Inside a pool cleaner, one ring has to fix the upright inner tube and let suction past it. Zero is the ledge on which the ring rests.

- Sleeve round it: bore 44.6 mm above the ledge, 43 below.
- Inner tube: 27 mm outside, with a groove 0.5 mm deep from -2.3 to -1.0, and five more like it above, 2.5 mm apart. The ring comes down from the tube's top, over four lugs 2 mm wide and 28.4 mm across.
- Rubber valve end, 32 mm across: its top is at -4 and can creep up against the ring.
- A fixed bush stops the ring from above at +2.4.

At least 65 mm² must stay open along the tube, even with the rubber pressed against the ring. This passage sets the pulse rate. At each pulse, four a second, the tube is pushed up with up to 55 N. It stands in pool water. 60,000 a year, fitted by hand.

The ring must open to pass along the tube and then stay shut, so it is slit through by 1.5 mm and made in springy acetal. Once in the sleeve it has 0.1 mm of room all round and cannot open again.

Four fingers hang below the plate, each with a 0.5 mm rib that drops into the groove. The tube pushes up, so the rib's underside is flat, at -2.25. If it sloped at 29° to the axis, to ride over the tube's edges, the groove's lower edge would bear on a line, not on a face, and wedge the fingers outward with up to 100 N in all. Together the flat ribs bear on about 12 mm², so 55 N gives 4.5 MPa. A flat underside does not ride over the upper grooves, so the ring has to be held open on its way down, with the slit about 3 mm wider.

Between the fingers are four ports of 60°, 29.2 mm across, which also let the lugs through. With the slit they leave about 75 mm². They open sideways as well, so the rubber's end cannot cover them.

The plate is 2 mm thick, 0.4 mm short of the bush. It is injection moulded, with the gate on a flat sunk 0.5 mm into the rim, where its stub clears the sleeve.

The model, in build123d:

```python
"""Compression ring."""

import math
from build123d import *

class Curve(tuple):
    """Points that a smooth closed outline runs through."""


DRAFT = 1.0                     # degrees, on ribs, pockets and flanges
GATE_FLAT = 0.5                 # on a rim that lies close in its seat: it sinks the gate's vestige
NECK_BORE_R = 24.4
INNER_R = 13.5
INNER_S = (145, 337)
INNER_GROOVES = 14
INNER_GROOVE_PITCH = 2.5
INNER_GROOVE = (0.5, 1.3)
GROOVE_S = [INNER_S[0] + 3 + k * INNER_GROOVE_PITCH for k in range(INNER_GROOVES)]
CARTRIDGE_R = NECK_BORE_R - 0.2
CARTRIDGE_WALL = 1.9
LEDGE_S = 169
RING_THICK, RING_HUB, RING_SLIT, RING_RIB_S = 2, (15.8, 3.5), 1.5, GROOVE_S[8] - 0.05
RING_PORTS, RING_PORT_R, RING_PORT_ANGLE = 4, 14.6, 60      # 75 mm2 with the slit, which sets about 4 pulses a second


def lean(depth, angle=DRAFT):
    """What a drafted wall leans over that depth."""
    return depth * math.tan(math.radians(angle))


def outline(corners, grow=0.0):
    """A closed outline through corners (x, y) or (x, y, radius), grown outward by grow."""
    points = [Vector(*c[:2]) for c in corners]
    hand = math.copysign(1, sum(a.cross(b).Z for a, b in zip(points, points[1:] + points[:1])))
    if isinstance(corners, Curve):
        curve, steps = Edge.make_spline(points, periodic=True), 3 * len(points)
        spots = [curve @ (k / steps) + (curve % (k / steps)).cross(Vector(0, 0, hand * grow)) for k in range(steps)]
        return Face(Wire([Edge.make_spline(spots, periodic=True, parameters=list(range(steps + 1)))]))
    turns = []
    for k, corner in enumerate(corners):
        come, go = (points[k] - points[k - 1]).normalized(), (points[(k + 1) % len(points)] - points[k]).normalized()
        angle = math.atan2(come.cross(go).Z, come.dot(go))
        out = (come + go).normalized().cross(Vector(0, 0, hand))
        side = math.copysign(1, angle * hand)
        radius = max(corner[2] + side * grow, 0.2) if len(corner) > 2 else 0
        tip, reach = points[k] + out * (grow / math.cos(angle / 2)), radius * abs(math.tan(angle / 2))
        turns.append((tip - come * reach, tip - out * (side * radius * (1 / math.cos(angle / 2) - 1)), tip + go * reach, radius))
    edges = []
    for (start, crown, end, radius), following in zip(turns, turns[1:] + turns[:1]):
        if radius:
            edges.append(Edge.make_three_point_arc(start, crown, end))
        edges.append(Edge.make_line(end, following[0]))
    return Face(Wire(edges))


def profile(corners):
    """A half section (radius, height) to revolve about z."""
    return Plane.XZ * outline(corners)


def level(corners, z, grow=0.0):
    """An outline seen from above, at height z."""
    return Pos(0, 0, z) * outline(corners, grow)


def ruled(*sections):
    return Solid.make_loft([s.outer_wire() for s in sections], ruled=True)


def polar(radius, angle):
    return radius * math.cos(math.radians(angle)), radius * math.sin(math.radians(angle))


def sector(radius, angle, z):
    """A slice of a circle, centred on +x, at height z."""
    arc = Edge.make_three_point_arc(*((*polar(radius, angle * k / 2), z) for k in (-1, 0, 1)))
    return Face(Wire([Edge.make_line((0, 0, z), arc @ 0), arc, Edge.make_line(arc @ 1, (0, 0, z))]))


bore, crest, (deep, wide) = INNER_R + 0.03, RING_RIB_S - LEDGE_S, INNER_GROOVE
rim, (hub, long) = CARTRIDGE_R - CARTRIDGE_WALL - 0.1, RING_HUB
with BuildPart() as ring:
    # Its rib drops into a groove of the inner tube, and the cartridge's bore keeps it shut; the rib's flat underside takes the tube's push
    revolve(profile(((bore + 0.5, -long), (hub, -long), (hub + 0.2, 0, 0.5), (rim - 0.2, 0), (rim, 0.3), (rim, RING_THICK), (bore + 0.05, RING_THICK), (bore, crest),
                     (bore - deep, crest), (bore - deep + 0.02, crest - wide + 0.1), (bore, crest - wide + 0.1), (bore + 0.03, 0.5 - long))), Axis.Z)
    # Four ports lead the hose's suction round the diaphragm, and let the inner tube's lugs pass; one is slit through
    low, high = -long - 0.5, RING_THICK + 0.5
    draft = lean(high - low)
    with PolarLocations(0, RING_PORTS):
        add(ruled(sector(RING_PORT_R, RING_PORT_ANGLE, crest), sector(RING_PORT_R + lean(high - crest), RING_PORT_ANGLE + DRAFT, high)), mode=Mode.SUBTRACT)
        # Each opens sideways through the hub, so that the diaphragm's end cannot cover it
        add(ruled(sector(hub + 1, RING_PORT_ANGLE + DRAFT, low), sector(hub + 1, RING_PORT_ANGLE, crest)), mode=Mode.SUBTRACT)
    slit = ((0, -RING_SLIT / 2), (rim + 1, -RING_SLIT / 2), (rim + 1, RING_SLIT / 2), (0, RING_SLIT / 2))
    add(ruled(level(slit, low), level(slit, high, draft)), mode=Mode.SUBTRACT)
    with Locations((GATE_FLAT - rim, 0, 0)):
        Box(1, rim, RING_THICK, align=(Align.MAX, Align.CENTER, Align.MIN), mode=Mode.SUBTRACT)

result = ring.part
```
